- Clamps a servo motor to the drive plate of a linear slide, while letting it shift sideways to tension a belt.
- Datum: the motor's axis.
- The motor sits on the other side of the drive plate. Its four M5 screws come through slots, on a 70 circle at 45°, and reach 9.5 mm past the floor of the plate's pocket.
- That pocket is 60.5 high, 70 long and 6.5 deep, with its corners rounded by 6 and the sliding direction along its length.
- A pulley hub 33 across turns on the axis, through the pocket.
- An M3 tensioning screw enters from the outer end of the pocket, 13 above the axis and 3 from the pocket's floor. It pulls with 170 N.
- Volume: 600 a year.

Loose nuts behind a slotted plate would be awkward to hold, so one plate carries all four threads. The pocket's walls keep it from turning. In steel, 6 mm of thread is more than an M5 nut has. It is laser cut from S235, drilled and tapped in a jig, and zinc plated.

The plate is 60 square: 0.25 mm of play above and below, and 10 mm lengthwise for the motor's travel. At 6 thick it stays 0.5 mm below the pocket's rim. The 36 mm hole clears the pulley's hub by 1.5 mm all round.

The tensioning screw gets an M3 thread in the edge, at mid-thickness and 8 deep. It lies between the central hole and a corner hole and meets neither. The plate is drawn outward by it, and the four motor screws then lock the setting. The corners are rounded by 6 mm.

The part in FreeCAD (millimetres):

```python
"""Motor plate. Its x points up, and its y toward the jack screw."""

import math
import FreeCAD as App
import Part
from FreeCAD import Vector

AXIS_Z = 41.5  # height of the motor's axis above the slide's mounting face
PITCH = {3: 0.5, 4: 0.7, 5: 0.8, 6: 1}
DRILL_POINT = 140
MOTOR_PLATE, MOTOR_PLATE_T, MOTOR_PLATE_R, MOTOR_PLATE_HOLE = 60, 6, 6, 36
JACK_Z = AXIS_Z + 13
JACK_THREAD = 8
MOTOR_PCD = 70
UP = Vector(0, 0, 1)
LEFT = Vector(0, 1, 0)


def bolt_circle(pcd, start):
    """Four places on a circle."""
    return [Vector(pcd / 2 * math.cos(math.radians(start + 90 * i)), pcd / 2 * math.sin(math.radians(start + 90 * i)), 0) for i in range(4)]


def drill_depth(d, thread):
    return thread + 3 * PITCH[d]


def point_length(d):
    return d / 2 / math.tan(math.radians(DRILL_POINT / 2))


def tapped(d, thread):
    """The room of a blind tapped hole under z = 0: thread, core hole and drill point."""
    core, deep = d - PITCH[d], drill_depth(d, thread)
    point = point_length(core)
    return Part.makeCylinder(d / 2, thread, Vector(0, 0, -thread)).multiFuse([
        Part.makeCylinder(core / 2, deep - thread, Vector(0, 0, -deep)),
        Part.makeCone(0, core / 2, point, Vector(0, 0, -deep - point)),
    ])


MOTOR_HOLES = bolt_circle(MOTOR_PCD, 45)

JACK_HOLE = Vector(JACK_Z - AXIS_Z, MOTOR_PLATE / 2, MOTOR_PLATE_T / 2)

plate = Part.makeBox(MOTOR_PLATE, MOTOR_PLATE, MOTOR_PLATE_T, Vector(-MOTOR_PLATE / 2, -MOTOR_PLATE / 2, 0))
corners = [e for e in plate.Edges if e.BoundBox.ZLength > MOTOR_PLATE_T / 2]
plate = plate.makeFillet(MOTOR_PLATE_R, corners)
plate = plate.cut(Part.makeCylinder(MOTOR_PLATE_HOLE / 2, MOTOR_PLATE_T))
for place in MOTOR_HOLES:
    plate = plate.cut(Part.makeCylinder(5 / 2, MOTOR_PLATE_T, place))

jack_hole = tapped(3, JACK_THREAD)
jack_hole = jack_hole.transformed(App.Placement(JACK_HOLE, App.Rotation(UP, LEFT)).toMatrix())
plate = plate.cut(jack_hole)

result = plate
Part.show(result)
```
